- Hangs under a drone's arm and holds two spinning-disc atomisers.
- Datum: the arm tube's axis, above the fork's swivel; x along the arm, z up.
- Stem above: a metal spigot, 29 mm across at z = −43, tapering 0.7° a side down to z = −88, under a 36 mm shoulder. It has 6.5 mm locking holes at z = −68, one facing +y for work and one a quarter turn on for transport. An M6 hand knob locks into them.
- Atomisers: flat tops, 44 mm across, centred on x = ±112, z = −185, and splayed outward by 15°. Each has two M3 threads, 16.5 mm either side of its centre in y, and weighs 0.19 kg.
- A hose splitter with an M12 bulkhead thread feeds both. A 5 mm cable enters the fork's stem from the +x side at z = −98, below the spigot, and splits to them inside.
- Discs turn at 12,000 rpm.
- Constant wetting with farm chemicals, 0 to 40 °C. 400 a year.

The fork joins a swivel socket, two arms, two slanted seats and a hose mount. In metal that would be several pieces. Glass-filled nylon makes it one moulding, which resists the liquid.

The mould opens along the stem. The socket tapers like the spigot, with 0.3 mm of play, so it draws upward. The taper doesn't wedge tight: that would take 12 mm of rise, and the shoulder is 0.2 mm away. The tightened knob presses the spigot against the socket's far side, which takes up the play. The arms are channels with 3 mm sides, open below. Their backs thicken from 3.6 mm at the stem to 5.8 mm at the tip, and their end walls are 6 mm. They draw downward, drain, and hide the cable. They are 25 mm wide at most, bevelled outside and rounded inside.

The atomiser seats are 4 mm thick and tilted 15°, each with two drilled 3.4 mm holes. Their roots are blended by 1.2 mm, which leaves room for the screw heads.

Of the moulded features, only the knob's boss lies across the mould's opening, so it needs a slide. It reaches 24 mm from the axis and takes a threaded insert, since bare nylon would wear under a knob turned every day. A separate boss beside the stem has a 12.5 mm hole for the splitter.

The part in CadQuery (millimetres):

```python
"""Spray fork."""

from math import cos, radians, sin, tan
import cadquery as cq

CLEAR = {3: 3.4, 4: 4.5, 5: 5.5, 6: 6.6, 8: 9.0}
DRAFT = 0.7
SLOPE = tan(radians(DRAFT))
STEM_D = 36
STEM_COLLAR = -43
SPIGOT_D = 29
SPIGOT_END = -88
KNOB_Z = -68
FORK_T, FORK_WALL, CROTCH_Z, ATOMISER_AT, ATOMISER_SPLAY, ATOMISER_D, ATOMISER_PAD, ATOMISER_SCREW = 25, 3, -160, (112, -185), 15, 44, 4, 16.5
KNOB_BOSS = 24
SPLITTER_AT = (0, -30, -154)
SPLITTER_BOSS = 9
SPLITTER_THREAD = 12
FORK_BEVEL, FORK_BLEND, PAD_BLEND = 2.5, FORK_WALL / 2, 1.2  # the blend on the pads leaves room for the screws' heads


def turned(profile):
    """Revolves corners (diameter, z) about z."""
    return cq.Workplane("XZ").polyline([(d / 2, z) for d, z in profile]).close().revolve(360, (0, 0, 0), (0, 1, 0))


def creases(part):
    """The sharp inside corners of a part."""
    solid = part.solids().val()
    faces = [(face, face.Edges()) for face in solid.Faces()]
    found = []
    for edge in solid.Edges():
        middle = edge.positionAt(0.5)
        normals = [face.normalAt(middle) for face, edges in faces if any(edge.isSame(e) for e in edges)]
        if len(normals) < 2:
            continue
        a, b = normals[:2]
        if a.getAngle(b) > radians(10) and solid.isInside(middle + (a - b).normalized() * 0.05):
            found.append(edge)
    return found


def on_spigot(z, play=0):
    """A corner of the spigot, which tapers like its moulded socket."""
    return SPIGOT_D + play - 2 * SLOPE * (STEM_COLLAR - z), z


SPLAY = radians(ATOMISER_SPLAY)
ATOMISER_SEAT = cq.Plane(
    origin=(ATOMISER_AT[0], 0, ATOMISER_AT[1]),
    xDir=(cos(SPLAY), 0, sin(SPLAY)),
    normal=(-sin(SPLAY), 0, cos(SPLAY)),
)
FORK_TOP, FORK_FOOT = STEM_COLLAR - 0.2, -200


def fork_tip(x, z):
    p = ATOMISER_SEAT.toWorldCoords((x, 0, z))
    return p.x, p.z


def fork_blank(inset):
    """Both arms, drafted from below: bevelled outside, rounded inside."""
    shoulder = fork_tip(17 - 2 * inset, 20 - 0.8 * inset)
    arm = (
        cq.Workplane("XZ", origin=(0, FORK_T, 0))
        .polyline([(0, -98 - 1.2 * inset), shoulder, fork_tip(17 - 2 * inset, -18), (0, FORK_FOOT)])
        .close()
        .extrude(2 * FORK_T)
        .edges(cq.selectors.NearestToPointSelector((shoulder[0], 0, shoulder[1])))
        .fillet(8 - inset)
    )
    drafted = (
        cq.Workplane("XY", origin=(0, 0, FORK_FOOT))
        .rect(400, FORK_T - 2 * inset)
        .extrude(FORK_TOP - FORK_FOOT, taper=DRAFT)
    )
    arm = arm.intersect(drafted)
    backs = arm.edges().filter(
        lambda e: abs(e.Center().y) > 1 and e.Center().x > 1 and e.Center().z > FORK_FOOT + 5
    )
    arm = backs.fillet(FORK_BLEND) if inset else backs.chamfer(FORK_BEVEL)
    return arm.mirror("YZ", union=True)


def under_fork():
    """What lies below the fork's lower edges, from the side."""
    half = [(20, CROTCH_Z), fork_tip(-26, 0), fork_tip(70, 0), (fork_tip(70, 0)[0], FORK_FOOT - 30)]
    return (
        cq.Workplane("XZ", origin=(0, 60, 0))
        .polyline(half + [(-x, z) for x, z in reversed(half)])
        .close()
        .extrude(120)
    )


def fork_body():
    _, y, z = SPLITTER_AT
    pad = (
        cq.Workplane("XY", origin=(ATOMISER_AT[0], 0, FORK_FOOT))
        .circle(ATOMISER_D / 2)
        .extrude(CROTCH_Z - FORK_FOOT, taper=DRAFT)
        .cut(cq.Workplane(ATOMISER_SEAT).workplane(offset=ATOMISER_PAD).rect(100, 100).extrude(50))
    )
    stem = turned([(0, CROTCH_Z), (STEM_D + 2 * SLOPE * (FORK_TOP - CROTCH_Z), CROTCH_Z), (STEM_D, FORK_TOP), (0, FORK_TOP)])
    knob_boss = cq.Solid.makeCone(7, 6.7, KNOB_BOSS - 14, cq.Vector(0, 14, KNOB_Z), cq.Vector(0, 1, 0))
    body = (
        fork_blank(0)
        .union(pad)
        .union(pad.mirror("YZ"))
        .union(stem)
        .union(cq.Workplane(obj=knob_boss))
        .cut(under_fork())
    )
    body = body.newObject([e for e in creases(body) if e.Center().z < CROTCH_Z - 1]).fillet(PAD_BLEND)
    body = body.newObject([e for e in creases(body) if e.Center().z > CROTCH_Z + 1]).fillet(FORK_BLEND)

    splitter_boss = cq.Solid.makeCone(SPLITTER_BOSS, SPLITTER_BOSS - 0.2, z + 6 - CROTCH_Z, cq.Vector(0, y, CROTCH_Z))
    rib_end = y - SPLITTER_BOSS - 0.5
    rib = (
        cq.Workplane("XY", origin=(0, rib_end / 2, CROTCH_Z))
        .rect(3.6, -rib_end)
        .extrude(z + 6 - CROTCH_Z, taper=DRAFT)
    )
    return body.union(cq.Workplane(obj=splitter_boss)).union(rib)


def fork_room():
    """The socket, drawn upward, and the stem's bore and the arms' channels, drawn downward."""
    waist = on_spigot(SPIGOT_END - 2, 0.3)
    return turned([
        (0, FORK_FOOT),
        (waist[0] + 2 * SLOPE * (waist[1] - FORK_FOOT), FORK_FOOT),
        waist,
        on_spigot(FORK_TOP - 0.8, 0.3),
        on_spigot(FORK_TOP, 1.9),
        (0, FORK_TOP),
    ]).union(fork_blank(FORK_WALL))


def fork_moulding():
    x, y, z = SPLITTER_AT
    knob = cq.Workplane("XZ", origin=(0, KNOB_BOSS, KNOB_Z))
    return (
        fork_body()
        .cut(fork_room())
        .cut(knob.circle(7 / 2).extrude(8))
        .cut(knob.circle(6.4 / 2).extrude(KNOB_BOSS))
        .cut(cq.Workplane("XY", origin=(x, y, z - 6)).circle((SPLITTER_THREAD + 0.5) / 2).extrude(12))
    )


screws = (
    cq.Workplane(ATOMISER_SEAT)
    .pushPoints([(0, ATOMISER_SCREW), (0, -ATOMISER_SCREW)])
    .circle(CLEAR[3] / 2)
    .extrude(ATOMISER_PAD)
)
fork = (
    fork_moulding()
    .cut(screws)
    .cut(screws.mirror("YZ"))
    .cut(cq.Workplane("YZ", origin=(20, 0, -98)).circle(7 / 2).extrude(-8))
)

result = fork
```
